Two gear shafts lie side by side in a robot's wrist, and their thrust tries to push the bearings out of the housing. One part must hold both. Datum: the housing floor (height 0), with y and z across it (mm).

- Shafts at (−108, 24) and (−111, −24). Bearing outer rings are Ø28 and stand 0.02 proud.
- Hubs of Ø19 pass through and turn. Their gears, Ø44 and Ø38, start at height 9.
- M5 threads at (−119, 0), (−100, 0), (−107, 44), (−109, −44), 10.5 mm deep.
- Pocket: Ø48 and Ø42 round the shafts, Ø46 about (−109.5, 0), Ø26 about (−106, 39) and (−108, −39).
- Peak thrust: 3.3 kN on the first shaft, 2.2 kN on the second.
- Oil bath. 300 a year.

The gears leave 9 mm of height, and nothing may stand above that. An M5 cap screw has a 5 mm head; sunk flush over 3 mm of metal, that makes the plate 8 mm thick and leaves 1 mm to the teeth.

Each shaft has screws on both sides, so the plate is a beam over the bearing and doesn't lever on one edge. Through the shaft hole, 19 mm of width remains. With 3.3 kN it bends to about 110 MPa, which S355 carries easily. At 5 mm it would see 2.5 times that, and the screw heads would not fit.

The Ø21 holes clear the hubs by 1 mm all round and still cover the Ø28 rings. Lobes of Ø40 and ears of Ø14 follow the pocket. The straight edge between the lobes stands at y = −93, because the Ø46 and Ø42 pockets meet in a ridge at (−92.04, −15). At y = −92 the plate would overlap it by 0.04 mm; at −93 about 1 mm is left there too.

The outline is laser cut, and the counterbores are milled. It is deburred and blackened, as it lives in oil.

The part in CadQuery (millimetres):

```python
"""Shaft retainer. x and y are the brief's y and z; z = 0 is the face toward the gears, and z = 8 lies on the housing floor."""

import cadquery as cq

J5_WHEEL_HUB = 19
HYPOID_OFFSET = 24
J5_SHAFT_AT, J6_SHAFT_AT = (-108, HYPOID_OFFSET), (-111, -HYPOID_OFFSET)
SHAFT_RETAINER_SHEET, RETAINER_LOBE, RETAINER_EAR = 8, 40, 14  # takes the pinions' thrust; each bearing has screws on both sides
SHAFT_RETAINER_TAPS = [(-119, 0), (-100, 0), (-107, 44), (-109, -44)]
SCREW_HOLE, SCREW_SEAT, SEAT_DEPTH = 5.5, 9.5, 5

result = (
    cq.Workplane("XY")
    .moveTo((-127 - 93) / 2, 0)
    .rect(127 - 93, 2 * HYPOID_OFFSET)  # -93 clears the ridge where two pockets meet
    .extrude(SHAFT_RETAINER_SHEET)
    .pushPoints([J5_SHAFT_AT, J6_SHAFT_AT])
    .circle(RETAINER_LOBE / 2)
    .extrude(SHAFT_RETAINER_SHEET)
    .pushPoints(SHAFT_RETAINER_TAPS[2:])
    .circle(RETAINER_EAR / 2)
    .extrude(SHAFT_RETAINER_SHEET)
    .pushPoints([J5_SHAFT_AT, J6_SHAFT_AT])
    .circle((J5_WHEEL_HUB + 2) / 2)
    .cutThruAll()
    .pushPoints(SHAFT_RETAINER_TAPS)
    .circle(SCREW_HOLE / 2)
    .cutThruAll()
    .pushPoints(SHAFT_RETAINER_TAPS)
    .circle(SCREW_SEAT / 2)
    .cutBlind(SEAT_DEPTH)
)
```
